Needed: 300 a year of the left hind leg for a posable insect ornament that weighs 20 g. It props up the tail, and should read as a hind leg, with thigh, shin and foot distinct.

All sizes are from the mouth of its socket, 46.4 mm over the table.

- Socket: 0.5 mm wide, 7 mm deep, level and square to the flank, in gripping rubber of 60 Shore A. The leg turns in it by hand.
- Foot on the table about 23 mm behind the mouth and 11 mm out from the flank.
- When three other legs are lifted, this foot carries up to 0.08 N. The rubber can hold about 3.7 N mm of turn.
- It must withstand a 5 N pull along the socket.
- At least 4 mm of the leg next to the flank must be free for the jaws that insert it.
- Nothing further back than 30 mm.
- Used indoors on lacquered shelves, which it must not mark.

With the foot 23 mm behind the socket, 0.08 N asks 1.8 N mm of the rubber, half of what it can hold. The leg is 0.8 mm galvanised steel wire, bent and snipped in one go. At 25 mm from socket to foot in plan it sees 0.08 x 25 / 0.050 = 40 MPa, so it keeps its shape.

The first 4 mm are straight for the jaws. Two bends of 55°, the second turned 40° about the wire, make the knee and aim the 12 mm thigh down and back. A reverse bend of 17° at 25 mm radius sets off the shin, which has 16.4 mm of straight wire. An ankle of 32° leads into the foot.

The foot is a low loop of 2 and 1.8 mm radius whose tip passes the shin. It rests on a round bend, and the snipped end stays about 2 mm above the shelf. The burr is taken off both ends.

The model, in CadQuery:

```python
"""Left rear leg.

The origin is the mouth of its socket, and +X points out of the flank. The leg is drawn as it is before it is turned in
the socket: turned by "set", +50 degrees about X, it stands on the table, with +Y to the back and +Z up.
"""

import math
import cadquery as cq

WIRE_D = 0.8
WIRE_BURR = 0.15  # taken off the snipped ends, so that they don't scratch and the buried one finds its seat
LEG_SEAT = 7  # buried length
wire = dict(tip=3, bends=[  # straight, turn, angle, radius
    (LEG_SEAT + 4, 0, 55, 4.5), (0, -40, 55, 11), (12, -175, 17, 25),  # knee, thigh, reverse bend
    (16.4, -15, 32, 7), (0, 15, 120, 2), (0, 15, 115, 1.8)])  # ankle, low loop whose tip passes the shin


def point(at, x=0, y=0):
    """The place of a point given in the frame `at`."""
    return cq.Vector(*(at * cq.Location((x, y, 0))).toTuple()[0])


start = (-LEG_SEAT, 0, 0)
# x of the moving frame is the wire's heading, and y is the side it bends toward
at = cq.Location(cq.Plane(origin=start, xDir=(1, 0, 0), normal=(0, 1, 0)))
edges = []
for straight, turn, angle, radius in wire["bends"]:
    if straight:
        edges.append(cq.Edge.makeLine(point(at), point(at, straight)))
    at = at * cq.Location((straight, 0, 0), (1, 0, 0), turn)
    middle, end = (
        (radius * math.sin(a), radius * (1 - math.cos(a))) for a in (math.radians(angle / 2), math.radians(angle))
    )
    edges.append(cq.Edge.makeThreePointArc(point(at), point(at, *middle), point(at, *end)))
    at = at * cq.Location((*end, 0), (0, 0, 1), angle)
edges.append(cq.Edge.makeLine(point(at), point(at, wire["tip"])))

result = (
    cq.Workplane("YZ", origin=start)
    .circle(WIRE_D / 2)
    .sweep(cq.Wire.assembleEdges(edges), transition="transformed")
    .faces("%PLANE")
    .edges()
    .chamfer(WIRE_BURR)
)
```
